Design the outlet that joins an extraction hose to a grinding wheel's guard. The guard has a flat pad, tapped right through M25 x 1.5. From the pad's face, which is the datum, there are about 23 mm to the inside of the guard; nothing may stand out into the space round the wheel. The hose has a bore of 32 and is pushed on by hand. Somebody will trip over it, so allow a 100 N tug across the hose's end. Hot grit and sparks pass through all day. Quantity: 300 a year.

A round part with a thread at one end and a hose seat at the other is lathe work. I turn it from both ends out of 11SMnPb30 bar and paint it.

The thread goes in 18 mm, which stops about 5 short of the guard's inside. A 40 mm collar seats on the pad and tapers to the 32 mm hose seat. The spout stands out 66, so there are 44 mm of parallel seat including a chamfer that starts the hose.

The bore is 19. The thread relief is 22.75 across, which leaves a wall of 1.9 mm there, and I don't want it thinner. A 100 N tug at the end bends that neck with 100 x 69 = 6,900 N·mm; over 594 mm³ that is about 12 MPa. The price is a bore much narrower than the hose.

The part in FreeCAD (millimetres):

```python
"""Dust spout."""

import FreeCAD as App
import Part
from FreeCAD import Vector

SPOUT_L = 66
SPOUT_D = 32
SPOUT_BORE = 19
SPOUT_IN = 18
SPOUT_COLLAR = 40
SPOUT_M = 25
SPOUT_PITCH = 1.5


def turned(*corners):
    """A section of (radius, z) corners, revolved about z."""
    points = [Vector(r, 0, z) for r, z in corners]
    section = Part.Face(Part.makePolygon(points + points[:1]))
    return section.revolve(Vector(0, 0, 0), Vector(0, 0, 1), 360)


def thread(m, root, tip, p):
    """A threaded end with a relief at its shoulder and a chamfer at its tip."""
    way = 1 if tip > root else -1
    core, start = m / 2 - 0.75 * p, root + way * max(2 * p, 2)
    return turned((0, root), (core, root), (core, start), (m / 2, start), (m / 2, tip - way * 0.75 * p), (core, tip), (0, tip))


spout = turned((0, 0), (SPOUT_COLLAR / 2, 0), (SPOUT_COLLAR / 2, 3), (SPOUT_D / 2, 22), (SPOUT_D / 2, SPOUT_L - 2), (SPOUT_D / 2 - 2, SPOUT_L), (0, SPOUT_L))
spout = spout.fuse(thread(SPOUT_M, 0, -SPOUT_IN, SPOUT_PITCH))
bore = Part.makeCylinder(SPOUT_BORE / 2, SPOUT_L + SPOUT_IN + 2, Vector(0, 0, -SPOUT_IN - 1))
spout = spout.cut(bore).removeSplitter()

result = spout
Part.show(result)
```
